The robot charges through two brass contacts in its belly. I need the piece that carries one of them. Datum is the centre of the contact's outer face, with z up into the robot.

The contact is 20.5 × 15.5 mm, of 0.5 mm sheet. Its legs turn up at x ±10, full width to z 2.4, then as 4 mm solder tails to z 10. The robot's floor has a recess of 27 × 22 mm, corner radius 1.5, whose seat lies at z 2.5 with 0.8 mm blends in its inner corners. Slots in the seat pass the tails. Behind the centre is a 5.3 mm bore through an 8 mm boss, open to the inside at z 12.

The dock's sprung contacts press upward; the contact carries 19 V and 0.6 A and must not stand below its surround. Nothing may show from outside but the contact and its surround. We need 120,000 a year.

The contact must sit flush, stay insulated and be held from inside. Moulded ABS does all three in one piece.

The plate is 26.5 × 21 × 2.5 mm, so it fills the recess to the surface and passes the dock's push straight to the seat. The 0.5 mm of room at each long edge takes what is left of the gate. A 0.6 mm chamfer clears the blends in the recess. A pocket 0.5 mm deep sinks the sheet flush, and a 1.55 mm slot at each end lets its legs through. Glue in these slots keeps the contact in the holder.

A 5 mm boss rises through the floor's bore to z 11.7. A 2.2 mm tapping screw goes in from inside the robot; its flanged head bears on the floor's boss and draws the holder up. That is why the holder's boss ends 0.3 mm short of the floor's: with both at z 12, if the holder's comes out a little long, the head lands on that and the holder stays loose. The pilot hole is 9.7 mm deep and blind: 1.5 mm of plastic stays between it and the live brass.

The part in FreeCAD (millimetres):

```python
"""Pad holder. Here z counts from the ground under the robot: the contact's outer face, the brief's datum, lies at z 7."""

import math
import FreeCAD as App
import Part
from FreeCAD import Vector

SEAT_CHAMFER = 0.6  # on a piece that sits in a blended corner
GATE_RELIEF = 0.5  # room for what is left of the holder's own gate
DRAFT = 0.6
LEAN = math.tan(math.radians(DRAFT))
SMALL_PILOT = 1.75
SMALL_BOSS = 5.0
PAD = (20.5, 15.5)
PAD_HOLDER = (27.0, 22.0)
PAD_Z = 7.0
PAD_T = 0.5
PAD_SEAT_Z = 9.5
PAD_SCREW_Z = 19.0  # top of the floor's boss, on which the screw's head bears
PAD_SCREW_GAP = 0.3  # the holder's boss ends this much lower, so that the screw draws it up


def plate(w, h, z0, z1, r=0):
    """A plate centred on the z axis, its upright edges rounded by r."""
    box = Part.makeBox(w, h, z1 - z0, Vector(-w / 2, -h / 2, z0))
    if r:
        upright = [e for e in box.Edges if abs(e.CenterOfMass.z - (z0 + z1) / 2) < 0.01]
        box = box.makeFillet(r, upright)
    return box


def pilot(d, mouth, floor):
    """A tapping screw's hole: drafted, and of its size halfway down."""
    depth = mouth - floor
    lean = depth / 2 * LEAN
    return Part.makeCone(d / 2 - lean, d / 2 + lean, depth, Vector(0, 0, floor))


part = plate(PAD_HOLDER[0] - 0.5, PAD_HOLDER[1] - 2 * GATE_RELIEF, PAD_Z, PAD_SEAT_Z, 1.3)
part = part.makeChamfer(SEAT_CHAMFER, [e for e in part.Edges if e.CenterOfMass.z > PAD_SEAT_Z - 0.01])

# the pad's pocket, open to the top at both ends
pocket = plate(PAD[0] + 0.5, PAD[1] + 0.5, PAD_Z, PAD_SEAT_Z + 1, 0.3)
pocket = pocket.cut(plate(PAD[0] - 2.6, PAD[1] + 1, PAD_Z + PAD_T, PAD_SEAT_Z + 2))
part = part.cut(pocket)

boss_top = PAD_SCREW_Z - PAD_SCREW_GAP
boss_height = boss_top - PAD_SEAT_Z
boss = Part.makeCone(SMALL_BOSS / 2 + boss_height * LEAN, SMALL_BOSS / 2, boss_height, Vector(0, 0, PAD_SEAT_Z))
part = part.fuse(boss).removeSplitter()
part = part.cut(pilot(SMALL_PILOT, boss_top, PAD_Z + 2))

result = part.removeSplitter()
Part.show(result)
```
